Guide for hot electric leads, 300 a year.

**Job:** four leads pass down a steel pipe from a heated chamber to an electrical housing. They must not rub on the pipe's edges or on each other, and they must slide when the heater is lifted for service.

**Pipe:** upright, 22 mm bore, 25 mm outside, 37 mm long, open at both ends. The guide drops in from above and must not fall through.

**Leads:** a mains pair in one sleeve, 5.5 mm across; a sensor lead of 3 mm, which comes from straight above the pipe's axis; and two earth leads of up to 3 mm. Their lower terminals are fitted after the leads have passed through the guide.

**Room:** at most 2.5 mm above the pipe's mouth.

**Environment:** 140 °C, acetone, isopropanol and PGMEA vapour.

Heat, solvents and sliding leads together point to PTFE. It is slippery, insulates, and stands well over 140 °C. It is turned from bar and then drilled.

PTFE grows a lot: 21.6 x 120e-6 x 120 = 0.3 mm across. The shank is therefore 21.6 mm in the 22 mm bore, so it stays free when hot.

A head 25 mm wide and 1.5 mm thick rests on the pipe's rim and covers it. The whole tube is 40 mm long, so it also stands 1.5 mm out of the lower end, and no lead meets a steel edge there. The lower rim has a 0.5 mm chamfer for entry.

Each lead has its own bore. The sensor's is in the middle, 3.5 mm wide, right under the sensor. Two more of 3.5 mm take the earths, and one of 6 mm takes the mains pair. Above the chamfer the thinnest wall is 1.5 mm, between the large bore and the outside.

The part in FreeCAD (millimetres):

```python
"""Lead tube, upright. z = 0 is the top of its head, 1.5 mm above the pipe's mouth."""

from math import cos, radians, sin
import FreeCAD as App
import Part
from FreeCAD import Vector


def polar(radius, angles):
    return [(radius * cos(radians(a)), radius * sin(radians(a))) for a in angles]


POST_H = 25
TRAY_T = 1.5
PIPE_D, PIPE_WALL, PIPE_UP, PIPE_DOWN = 25, 1.5, 5.5, 5  # outside, wall, and how far it stands up into the chamber and down into the housing
PIPE_L = PIPE_DOWN + POST_H + TRAY_T + PIPE_UP
TUBE_D, TUBE_END, TUBE_CHAMFER = PIPE_D - 2 * PIPE_WALL - 0.4, 1.5, 0.5  # it has room to grow
TUBE_L = PIPE_L + 2 * TUBE_END
TUBE_BORES = {3.5: [(0, 0), *polar(7, (135, 225))], 6: polar(6.3, [315])}  # sensor, plate's earth, tray's earth; the heater's sleeved pair

tube = Part.makeCylinder(TUBE_D / 2, TUBE_L, Vector(0, 0, -TUBE_L))
bottom = [e for e in tube.Edges if abs(e.CenterOfMass.z + TUBE_L) < 0.01]
tube = tube.makeChamfer(TUBE_CHAMFER, bottom)
tube = tube.fuse(Part.makeCylinder(PIPE_D / 2, TUBE_END, Vector(0, 0, -TUBE_END))).removeSplitter()
for d, places in TUBE_BORES.items():
    for x, y in places:
        tube = tube.cut(Part.makeCylinder(d / 2, TUBE_L + 2, Vector(x, y, -TUBE_L - 1)))

result = tube
Part.show(result)
```
